This bolt is the pivot of one bolt-cutter jaw and carries 25 kN from the jaw into a plate on each side of it. Measured from the front plate's outer face, the stack is a 4.8 mm plate, the 8 mm jaw with 0.1 mm of total side play, and a second 4.8 mm plate, ending at 17.7 mm, all with 10 mm bores; behind it come a 1.6 mm washer and an M8 lock nut 9.2 mm high. The nut must be fully tightened without clamping the jaw, with a spanner on the nut alone, and the tool lives in damp vans. Yearly need: 100,000.

The load crosses two shear planes, 12.6 kN each. A 9.95 mm journal has 78 mm² and sees 160 MPa, so I run it at full diameter through both plates and keep the thread out of the bearing.

The journal ends in a square shoulder at 17.7 mm. Washer and nut tighten against that, and the jaw keeps its play. The M8 end brings the length to 30 mm, 1.5 mm beyond the nut.

With no spanner at the front, the bolt has to hold itself. A knurled neck, 10.1 mm over 4 mm with a short lead-in, presses into the front plate. The head can then be round and low, 14.5 mm across and 3.2 mm high.

Cold heading and thread rolling in 23MnB4 suit the shape. The bolt is hardened to 38 HRC, ground on journal and shoulder in one plunge, zinc plated against damp, and baked to drive out hydrogen from plating.

The model, in CadQuery:

```python
"""Pivot bolt."""

import cadquery as cq

JAW_T = 8
STRAP_T, SIDE_PLAY = 4.8, 0.05
PIVOT_HEAD_D, PIVOT_HEAD_H, PIVOT_RIM_H = 14.5, 3.2, 1.6
PIVOT_HOLE, PIVOT_PLAY, PIVOT_L = 10, 0.05, 30
PIVOT_NECK_D, PIVOT_NECK_L, PIVOT_LEAD = 10.1, 4, 0.7
PIVOT_PLAIN = JAW_T + 2 * (SIDE_PLAY + STRAP_T)  # the journal runs through both straps, and the nut is tightened on its shoulder
PIVOT_M = 8


def stem(d, plain, thread, length):
    """A bolt below its head: a plain journal, a square shoulder, and the thread with a chamfered tip."""
    journal = cq.Workplane("XY").circle(d / 2).extrude(-plain)
    return (
        cq.Workplane("XY")
        .circle(thread / 2)
        .extrude(-length)
        .faces("<Z")
        .chamfer(0.6)
        .union(journal)
    )


rim = PIVOT_HEAD_D / 2
rise = PIVOT_HEAD_H - PIVOT_RIM_H
dome_r = (rim**2 + rise**2) / (2 * rise)  # the dome is level at its crown
dome_mid = (rim / 2, PIVOT_HEAD_H - dome_r + (dome_r**2 - (rim / 2) ** 2) ** 0.5)

head = (
    cq.Workplane("XZ")
    .moveTo(0, 0)
    .lineTo(rim, 0)
    .lineTo(rim, PIVOT_RIM_H)
    .threePointArc(dome_mid, (0, PIVOT_HEAD_H))
    .close()
    .revolve(360, (0, 0), (0, 1))
    .edges(cq.selectors.NearestToPointSelector((0, 0, PIVOT_RIM_H)))
    .fillet(0.8)
)

neck = (  # a knurl, whose teeth bite deeper into the strap than this
    cq.Workplane("XZ")
    .polyline(
        [
            (0, 0),
            (PIVOT_NECK_D / 2, 0),
            (PIVOT_NECK_D / 2, -PIVOT_NECK_L),
            ((PIVOT_HOLE - PIVOT_PLAY) / 2, -PIVOT_NECK_L - PIVOT_LEAD),  # its lead-in
            (0, -PIVOT_NECK_L - PIVOT_LEAD),
        ]
    )
    .close()
    .revolve(360, (0, 0), (0, 1))
)

result = head.union(neck).union(stem(PIVOT_HOLE - PIVOT_PLAY, PIVOT_PLAIN, PIVOT_M, PIVOT_L))
```
